- Ties the two side plates of a claw's finger together, part of the way down, so that they bend as one.
- Plates: aluminium, 4 mm thick, inner faces 16.4 mm apart. A jaw carrier 16 mm wide swings between them further down, so this distance must be kept.
- Each plate has one 3.4 mm hole for the brace, 42 mm below the finger's pivot. The plate is about 20 mm wide there.
- Button-head M3 screws are used elsewhere on the tool and should do here.
- Load: up to 98 N sideways on the finger, when the object leans on one jaw.
- Outdoors, in view. The claw is knocked about.
- 200 a year.

The plates must be held both apart and together, so the brace is a distance piece with a thread at each end. Its length is 16.4 mm, which leaves the carrier 0.2 mm on each side.

An M3 thread runs right through. A 10 mm screw passes 4 mm of plate and holds on 6 mm of thread, twice its diameter. The two screws leave 4.4 mm between their tips, so they cannot meet before they are tight. Tapping through also avoids two blind holes.

The outside is 8 mm, well inside the plate. Round the plate's hole it leaves a bearing ring of 41 mm², on which the whole 98 N would press with only 2.4 MPa. What counts is a face broad enough to keep the plates square.

It is turned from 6061 bar, faced to length and anodised like the plates.

CAD program (build123d, mm):

```python
"""Finger brace."""

from build123d import *

FINGER_GAP = 16.4
BRACE_THREAD = 3


def chamfered(points):
    """The corners (a, b) or (a, b, chamfer) of a closed outline, with the chamfers cut."""
    corners = []
    for before, (a, b, *cut), after in zip(points[-1:] + points[:-1], points, points[1:] + points[:1]):
        here = Vector(a, b)
        corners += [here + (Vector(*p[:2]) - here).normalized() * cut[0] for p in (before, after)] if cut else [here]
    return [(p.X, p.Y) for p in corners]


def half_section(*points, on=Plane.XZ):
    """The sketch of a turned shape, from its corners (diameter, z) or (diameter, z, chamfer)."""
    with BuildSketch(on) as sketch:
        with BuildLine():
            Polyline(*chamfered([(d / 2, *rest) for d, *rest in points]), close=True)
        make_face()
    return sketch.sketch


outside = 8
inside = BRACE_THREAD
length = FINGER_GAP
edge = 0

with BuildPart() as part:
    ends = (edge,) if edge else ()
    revolve(half_section((inside, 0, *ends), (outside, 0, *ends), (outside, length, *ends), (inside, length, *ends)), Axis.Z)

result = part.part
```
